This part carries the moving electrodes of a tunable vacuum capacitor through a 22.5 mm axial stroke and keeps their rims, 25.5 mm below the datum, within 0.05 mm of centre. The datum is the top of the electrode stack, 8.2 mm thick with a 12 mm bore; at full mesh a phosphor bronze guide of 14 mm bore spans 23 to 99 mm above it, with a grease recess from 36 to 86 mm fed through the drive nut, whose M10 × 1 shank, 10 mm long, enters from 99 mm, and a 6 mm lead screw reaches down to 62.5 mm at full lift. Loads are a 133 N pull and 0.2 N m, with vacuum at the stack and air up to 125 °C above; until the nut is fitted, the guide's top must hold the part at least 15.5 mm up against 110 N. Yearly need: 1,500.

Centring the rims depends on the fit in the guide, so the stem is turned from 304 stainless and ground to 13.97 mm. With 0.03 mm play over 76 mm of guide, rims 48.5 mm below it move 0.015 + 0.03 × 48.5 / 76 = 0.034 mm. 304 expands almost like phosphor bronze, so the play holds when hot.

The body is 99 mm long, which brings its top level with the guide at full mesh. Below it an 11.94 mm spigot leaves 0.06 mm for braze in the stack. It is 10.2 mm long, so 2 mm stands proud to carry the ring of filler.

The top is tapped M10 × 1 for 12 mm, then bored 9 mm to a depth of 40 mm. The screw keeps 3.5 mm of free depth at full lift.

A 4 mm cross hole sits 15 mm below the top. A pin through it rests on the guide and holds the stem 17 mm up. Later the hole lets grease into the guide's recess. The section there is about 70 mm², so 133 N gives only 2 MPa.

CAD program (OpenSCAD, mm):

```openscad
// Stem.

$fn = 96;

END_Z = 112.5;
EDGE = 0.3;  // chamfer on turned edges
BRAZE_GAP = 0.06;  // on the diameter, off the inner piece
BASE_T = 3.5;
CANS = 8;
CAN_T = 0.4;
OVERLAP = 15.5;
END_GAP = 1.8;
NEST_H = CANS * CAN_T;
SPIGOT_D = 12;
SPIGOT_H = NEST_H + 2;  // centres each set, and stands proud of it to carry the ring of filler
FIXED_RIM = BASE_T + NEST_H + END_GAP + OVERLAP;
PLATE_Z = FIXED_RIM + END_GAP + NEST_H;
PLATE_T = 3;
CUFF_L = 2;
BELLOWS_Z = PLATE_Z + PLATE_T;
END_T = 16.5;
END_TOP = END_Z + END_T;
GUIDE_BORE = 14;
GUIDE_FLANGE_T = 4;
NUT_Z = END_TOP + GUIDE_FLANGE_T;
STEM_D = GUIDE_BORE - 0.03;
STEM_Z = BELLOWS_Z + CUFF_L;
STEM_L = NUT_Z - STEM_Z;
STEM_SPIGOT_L = CUFF_L + PLATE_T + SPIGOT_H;
STEM_HOLE_L = 40;
STEM_TAP_L = 12;
KEEPER_D = 4;
KEEPER_H = STEM_L - 15;  // cross hole for the pin that holds the stem while it has no nut
NUT_D = 10;
NUT_PITCH = 1;

eps = 0.01;
spigot = SPIGOT_D - BRAZE_GAP;

// The turned outside, spigot down
module turned() {
    rotate_extrude()
        polygon([
            [0, -STEM_SPIGOT_L],
            [spigot / 2 - EDGE, -STEM_SPIGOT_L],
            [spigot / 2, -STEM_SPIGOT_L + EDGE],
            [spigot / 2, 0],
            [STEM_D / 2, 0],
            [STEM_D / 2, STEM_L - EDGE],
            [STEM_D / 2 - EDGE, STEM_L],
            [0, STEM_L]
        ]);
}

module stem() {
    difference() {
        turned();

        // the nut's thread, then room for the screw
        translate([0, 0, STEM_L - STEM_TAP_L])
            cylinder(d = NUT_D, h = STEM_TAP_L + eps);
        translate([0, 0, STEM_L - STEM_HOLE_L])
            cylinder(d = NUT_D - NUT_PITCH, h = STEM_HOLE_L);

        translate([0, 0, KEEPER_H])
            rotate([90, 0, 90])
                cylinder(d = KEEPER_D, h = STEM_D + 2, center = true);
    }
}

stem();
```
